- Opening lid over a drone's battery. Shut, it also closes the body's cut-open box section against 11 N m of twist.
- Datum: middle of the body at boom-axis height; y aft, z up. Body floor at z -15.
- Side rails: outer faces at x ±42.5, from z -1 to 13.
- Pivots: 4 mm shoulders on both sides at y 164, z 6. It swings up past upright and rests on a cover at z 16.2.
- Four captive M4 thumb screws, whose retainers need 8 mm holes, at y ±140, z 6.
- Perforated end panels at y ±150: 85.5 wide, z 16.2 to 83, with 11 mm side flanges.
- Battery leads loop up to z 68.
- Covers 70 mm wide begin at y ±152 and must stay free.
- Rotor discs of 229 mm radius turn about x ±283, y ±283.
- Showers; 150 a year.

The twist decides how this lid is held, not how thick it is. Body and lid together enclose roughly 86 x 97 mm, so 11 N m gives 11,000 / (2 × 8,300) = 0.7 N/mm round the section, under 1 MPa in 1 mm sheet. What matters is that both sides are clamped hard to the rails.

A plain U in 5052 does that with two bends. It is 87.5 mm wide outside and clears each rail by 0.25 mm, which the thumb screws pull shut. The roof lies at z 84, so its underside is 15 mm above the battery leads.

The U is 300 mm long and ends short of the covers. Only its sides run on aft, as rounded cheeks to y 174, to reach the pivots. With the pivots behind the roof's end, the lid tips to about 93 degrees and stays open. The pivot holes are 4.2 mm. The end panels are welded in before painting.

The model, in CadQuery:

```python
"""Hood. The stressed lid of the battery bay. Each side runs on aft as a cheek, round the hinge."""

import cadquery as cq

SPINE_W = 80
HOOD_TOP, HOOD_T, HOOD_R = 84, 1, 1.5
HOOD_L, HOOD_LOW = 300, -4
RAIL_T = 2.5
RAIL_Z = 6
RAIL_PLAY = 0.25
HOOD_W = SPINE_W + 2 * (RAIL_T + RAIL_PLAY + HOOD_T)
HINGE_Y = 164
HINGE_HOLE = 4.2
CHEEK_HALF = 10
CHEEK_R = 8
CHEEK_ROOT = 3
LATCH_Y = 140
LATCH_HOLE = 8
CHEEK_END, CHEEK_TOP = HINGE_Y + CHEEK_HALF, RAIL_Z + CHEEK_HALF
LOW = (True, True, False)

HINGE, LATCH_PLACES = (HINGE_Y, RAIL_Z), [(-LATCH_Y, RAIL_Z), (LATCH_Y, RAIL_Z)]

base = cq.Workplane("XY", origin=(0, 0, HOOD_LOW))

cheeks = (
    base.box(HOOD_W, CHEEK_END, CHEEK_TOP - HOOD_LOW, centered=(True, False, False))
    .edges("|X and >Y")
    .fillet(CHEEK_R)
)
inside = (
    base.box(HOOD_W - 2 * HOOD_T, 2 * HOOD_L, HOOD_TOP - HOOD_T - HOOD_LOW, centered=LOW)
    .edges("|Y and >Z")
    .fillet(HOOD_R)
)
hinge_holes = cq.Workplane("YZ").pushPoints([HINGE]).circle(HINGE_HOLE / 2).extrude(HOOD_W, both=True)
latch_holes = cq.Workplane("YZ").pushPoints(LATCH_PLACES).circle(LATCH_HOLE / 2).extrude(HOOD_W, both=True)

hood = (
    base.box(HOOD_W, HOOD_L, HOOD_TOP - HOOD_LOW, centered=LOW)
    .edges("|Y and >Z")
    .fillet(HOOD_R + HOOD_T)
    .union(cheeks)
    .edges(cq.selectors.NearestToPointSelector((0, HOOD_L / 2, CHEEK_TOP)))
    .fillet(CHEEK_ROOT)
    .cut(inside)
    .cut(hinge_holes)
    .cut(latch_holes)
)

result = hood
```
